Parked, a 106 kg lifting beam stands on two posts, which are pulled up before it lifts. One guide is needed for each post.

Datum: the post's axis at the guide's mid-height; z up, x away from the beam.
- The post is 30 × 30 with R5 corners and slides along z by hand, with about 1 mm of play a side.
- A lock pin, 8 mm in diameter, crosses guide and post along y at z 0. It has 55 mm of usable length.
- The guide is welded to a flat-sided steel sleeve, 110 high, whose face lies at x -20.
- Load: up to 760 N along the post through the pin, depending on where the stands are set; 1040 N if the beam lands on one foot.
- It lives in damp halls and sees plenty of knocks. We need 60 a year.

A square tube of 40 × 40 × 4 leaves a 32 mm bore, exactly the post plus 1 mm a side. Its outer face falls at x -20, right on the sleeve. The bore's corners are R4, sharper than the post's R5, so the post slides on its flats and never jams in a corner.

I make the guide as tall as the sleeve, 110 mm. That gives the longest weld the sleeve offers and limits the post's lean to 2 mm in 110, about 1°.

The pin hole is 8.5 mm, drilled through both walls in one pass along y, so the sleeve behind is not touched. In the worst landing, 1040 N on two 4 mm walls and an 8 mm pin is 16 MPa of bearing pressure. Plain S235 is ample.

Sawn and drilled stock suits this quantity, but the tube must be ordered with its inner seam scarfed: a raw weld bead can stand 1 mm or more into the bore, which takes up the play on that side and can jam the post. The guide is galvanised with its sleeve. A galvanised post is then slid through it by hand, and any zinc runs that catch are filed off.

The model, in CadQuery:

```python
"""Stand guide."""

import cadquery as cq

SLEEVE = (90, 110, 4, 8)
GUIDE = (40, 40, 4, 8)
LOCK_HOLE = 8.5


def rounded_bar(width, height, radius, length):
    return cq.Workplane("XY").box(width, height, length).edges("|Z").fillet(radius)


def tube(width, height, wall, radius, length):
    inside = rounded_bar(width - 2 * wall, height - 2 * wall, radius - wall, length)
    return rounded_bar(width, height, radius, length).cut(inside)


lock_bore = cq.Workplane("XZ").circle(LOCK_HOLE / 2).extrude(GUIDE[1], both=True)
guide = tube(*GUIDE, SLEEVE[1]).cut(lock_bore)

result = guide
```
